Design the arm that carries one motor of a 7-inch racing quadcopter; 8,000 a year, the same at all four corners, with less than 2 euros of material in each. From the motor's axis inward along the centreline, two plates grip the arm top and bottom from about 120 mm, and M3 screws rise from below at 127.8 mm (right through to the upper plate), 136.3 mm (held in the arm, then on upward) and 147.8 mm (held in the arm, ending below its top), while neighbouring faces at 56 degrees to each side of the centreline meet at 154.7 mm. The motor is up to 34 mm across, with M3 screws on a 16 or 19 mm circle at 45 degrees to the arm and a shaft end 6 mm across standing 3 mm below its base; it pulls 20 N upward, and a hard landing puts 100 N there. A guard needs a 5.5 mm hole through the arm, on the centreline 12 mm outward of the motor's axis.

Carbon-fibre sheet would cost about 5 euros an arm by my rough figure, so the arm is routed from 5.5 mm glass-epoxy laminate. It is symmetric about its axis, and every pocket opens upward, so it is cut from one face.

The shank widens from 9 mm near the motor to 11.4 mm at 113 mm, following the bending moment. There 20 N gives 20 × 113 / 57.5 = 39 MPa, and the 100 N landing gives 197 MPa. Glass-epoxy bears about 340 MPa in bending, 1.7 times the landing's stress, and the arm bends about 4 mm at full thrust. Phenolic breaks near 120 MPa, so at about 60 N on the tip, and would bend about 12 mm at full thrust. By my rough figure glass-epoxy costs 150 euros a square metre, so the 0.005 m² for an arm comes to 0.75 euros. The arm weighs about 21 g, against 15 g in phenolic.

Four slots, 4.6 x 3.1 mm, take both motor circles. A 7 mm pocket, 3.5 mm deep, clears the shaft, and the pointed tip reaches 18 mm, just past the motor's rim.

The root is 16 mm wide. Two 4.2 mm holes take press nuts, with 6.5 mm pockets 2.3 mm deep that sink their flanges below the top face. The root's pointed end follows the neighbouring faces with slight play, so endwise blows pass on.

The part in build123d (millimetres):

```python
"""Arm: origin on the motor's axis, in the bottom face; +x runs toward the tip, so distances inward are negative."""

import math
from build123d import *

ARM_T = 5.5  # glass-epoxy laminate: phenolic would break in a hard landing
M3_CLOSE = 3.1  # the three screws of an arm also pin it
LEAD_IN = 0.3
NUT_HOLE_D = 4.2
OUTER_BOLT_OUT = 8.5  # from the stack screw
BOLT_SPAN = 20.0  # from the outer bolt to the inner
WHEELBASE = 315.0
MOTOR_Y = 91.5  # 7 inch propellers (177.8) pass each other by 5 mm
MOTOR_X = math.sqrt((WHEELBASE / 2) ** 2 - MOTOR_Y**2)
MOTOR_CIRCLES = (16.0, 19.0)  # M3 motor patterns 16 x 16 and 19 x 19
MOTOR_SLOT_W = 3.1
STACK_SQUARE = 30.5
STACK_SCREW = (STACK_SQUARE / 2, STACK_SQUARE / 2)
ARM_RUN = Vector(MOTOR_X, MOTOR_Y) - Vector(STACK_SCREW)
ARM_ANGLE = math.degrees(math.atan2(ARM_RUN.Y, ARM_RUN.X))  # from the crosswise axis
STACK_SCREW_X = -ARM_RUN.length
OUTER_BOLT_X = STACK_SCREW_X + OUTER_BOLT_OUT
INNER_BOLT_X = OUTER_BOLT_X - BOLT_SPAN
SHAFT_POCKET_D, SHAFT_POCKET_H = 7.0, 3.5  # clears the motor's shaft and clip
GUARD_HOLE_D, GUARD_HOLE_X = 5.5, 12.0
NUT_POCKET_D, NUT_POCKET_H = 6.5, 2.3  # sunk nuts of stack screw and inner bolt
ROOT_W = 16.0
ARM_SIDE = [(21.8, 0, 4.8), (7.5, 10, 3), (0.5, 9, 10), (-7.5, 11.6, 4), (-17.5, 4.5, 22), (-116, 5.7, 60), (-127.5, ROOT_W / 2, 4)]
ROOT_PLAY = 0.05  # between the root and each neighbouring face
ROOT_FLANK = math.radians(90 - ARM_ANGLE)  # from the arm's axis
ROOT_POINT_X = (ROOT_PLAY / 2 - MOTOR_X) / math.sin(ROOT_FLANK)
ROOT_R = 1.0


def shape(corners):
    """The face inside a list of corners: each is rounded by its radius, and square where that is 0."""
    with BuildSketch() as sketch:
        Polygon(*[c[:2] for c in corners], align=None)
        for x, y, radius in corners:
            if radius:
                fillet(sketch.vertices().sort_by_distance((x, y, 0))[0], radius)
    face = sketch.sketch.face()
    return face if face.normal_at().Z > 0 else -face


def arm_outline():
    shoulder_x = ROOT_POINT_X + ROOT_W / 2 / math.tan(ROOT_FLANK)
    side = [*ARM_SIDE, (shoulder_x, ROOT_W / 2, ROOT_R), (ROOT_POINT_X, 0, ROOT_R)]
    return [*side, *((x, -y, r) for x, y, r in reversed(side) if y)]


def motor_slots():
    """Middle (x, y) and angle of each slot."""
    radius = sum(MOTOR_CIRCLES) / 4
    return [(radius * math.cos(math.radians(a)), radius * math.sin(math.radians(a)), a) for a in range(45, 360, 90)]


MOTOR_SLOT_L = (MOTOR_CIRCLES[1] - MOTOR_CIRCLES[0]) / 2 + MOTOR_SLOT_W

with BuildPart() as arm:
    with BuildSketch():
        add(shape(arm_outline()))
        for x, y, angle in motor_slots():
            with Locations((x, y)):
                SlotOverall(MOTOR_SLOT_L, MOTOR_SLOT_W, rotation=angle, mode=Mode.SUBTRACT)
    extrude(amount=ARM_T)
    with Locations((0, 0, ARM_T)):
        Hole(SHAFT_POCKET_D / 2, SHAFT_POCKET_H)
    with Locations((GUARD_HOLE_X, 0, ARM_T)):
        Hole(GUARD_HOLE_D / 2)
    with Locations((OUTER_BOLT_X, 0, ARM_T)):
        CounterSinkHole(M3_CLOSE / 2, M3_CLOSE / 2 + LEAD_IN, counter_sink_angle=90)
    with Locations((STACK_SCREW_X, 0, ARM_T), (INNER_BOLT_X, 0, ARM_T)):
        Hole(NUT_HOLE_D / 2)
        CounterSinkHole(NUT_POCKET_D / 2, NUT_POCKET_D / 2 + LEAD_IN, NUT_POCKET_H, counter_sink_angle=90)

result = arm.part
```
